Design the block that clamps one leg of a heating coil in an induction heater's handpiece and passes it 208 A at tens of kilohertz. A second block, turned over, takes the other leg. x runs back from the nose, y from the centre line, z from midway between the blocks.

- Legs: 4 mm rods or 4.3 mm tips at z = 8.5, entering from the front, or from either side at x = 13. One head has 32 mm pins; pushed home, its body must stay 2 mm clear of the lamp's tip at x = -5.
- Thumb screw: M5, along z at x = 13; 0.6 N m, about 600 N.
- Copper bar: 16 x 3 mm, underside at z = 7.5, starting at x = 42.5. M4 x 8 screw at x = 47.5, on a 0.5 mm washer.
- Insulator: face at z = 2.5, with 2.8 mm pegs, 2.3 high, at x = 36, y = ±4.5.
- Shell: keys 1.8 mm thick at x = 39, tips at y = ±9. Room to y = ±11.1, z = 16.3.

Fan air passes both sides; 100 °C at most. 6,000 a year.

One block must accept a leg from three directions, hold it with one screw and pass the current to a copper bar. I saw it from flat brass, then mill, drill and tap it. Brass conducts, cuts cleanly and takes threads directly.

The bores are 4.5 mm, which clears the thicker tips by 0.2 mm, and 6.5 mm countersinks guide the legs in. The front bore and the cross bore meet under the M5 thread, so the same screw serves both. The front bore is 20 mm deep. Its floor stops the 32 mm pins with their head 2.5 mm clear of the lamp.

The block is 13.6 mm high, leaving 5.35 mm of thread above the bore. Counting half of that cylinder as metal, 600 N gives 600 / (π x 5 x 5.35 x 0.5) = 14 MPa.

The tail steps down to 5 mm for the bar. Its screw gets 4.5 mm of thread and ends 0.5 mm short of the insulator.

Four grooves a side, 2 mm wide and 3.5 deep, add surface for the air. The last pair also takes the shell's keys.

The part in build123d (millimetres):

```python
"""Terminal block."""

from build123d import *

UP = (Align.CENTER, Align.CENTER, Align.MIN)
SIDES = (-1, 1)
RIDGE_X = 39
LEG_APART = 17
LEG_BORE = 4.5
LEG_MOUTH = 6.5
LEG_DEPTH = 20
CLAMP_X = 13
BLOCK_X, BLOCK_L, BLOCK_W, BLOCK_H = 4.5, 48.5, 22, 13.6
BLOCK_STEP_X, BLOCK_TAIL_H, BLOCK_SCREW_X = 42, 5, 47.5
GROOVE_X, GROOVE_W, GROOVE_DEPTH = (21, 27, 33, RIDGE_X), 2, 3.5  # cooling grooves
INSULATOR_T = 2.5
PEG_X = 36
PEG_Y = 4.5
PEG_D = 3
BAR_Z = INSULATOR_T + BLOCK_TAIL_H


def seat(at, way, x=None):
    """A place whose z points along way."""
    return Plane(origin=at, x_dir=x, z_dir=way).location


floor, top = INSULATOR_T, INSULATOR_T + BLOCK_H
with BuildPart() as block:
    with BuildSketch(Plane.XZ):
        Polygon((BLOCK_X, floor), (BLOCK_X + BLOCK_L, floor), (BLOCK_X + BLOCK_L, BAR_Z), (BLOCK_STEP_X, BAR_Z), (BLOCK_STEP_X, top), (BLOCK_X, top), align=None)
    extrude(amount=BLOCK_W / 2, both=True)
    with Locations(*[(x, s * BLOCK_W / 2, floor) for x in GROOVE_X for s in SIDES]):
        Box(GROOVE_W, 2 * GROOVE_DEPTH, BLOCK_H, align=UP, mode=Mode.SUBTRACT)
    with Locations(seat((BLOCK_X, 0, LEG_APART / 2), (-1, 0, 0))):
        CounterSinkHole(LEG_BORE / 2, LEG_MOUTH / 2, LEG_DEPTH, 90)
    with Locations(*[seat((CLAMP_X, s * BLOCK_W / 2, LEG_APART / 2), (0, s, 0)) for s in SIDES]):
        CounterSinkHole(LEG_BORE / 2, LEG_MOUTH / 2, BLOCK_W / 2, 90)
    with Locations((CLAMP_X, 0, floor)):  # M5, tapped through
        Cylinder(5 / 2, BLOCK_H, align=UP, mode=Mode.SUBTRACT)
    with Locations((BLOCK_SCREW_X, 0, floor)):  # M4, tapped through
        Cylinder(4 / 2, BLOCK_TAIL_H, align=UP, mode=Mode.SUBTRACT)
    with Locations(*[(PEG_X, s * PEG_Y, floor) for s in SIDES]):  # for the insulator's pegs
        Cylinder(PEG_D / 2, BLOCK_H, align=UP, mode=Mode.SUBTRACT)

result = block.part
```
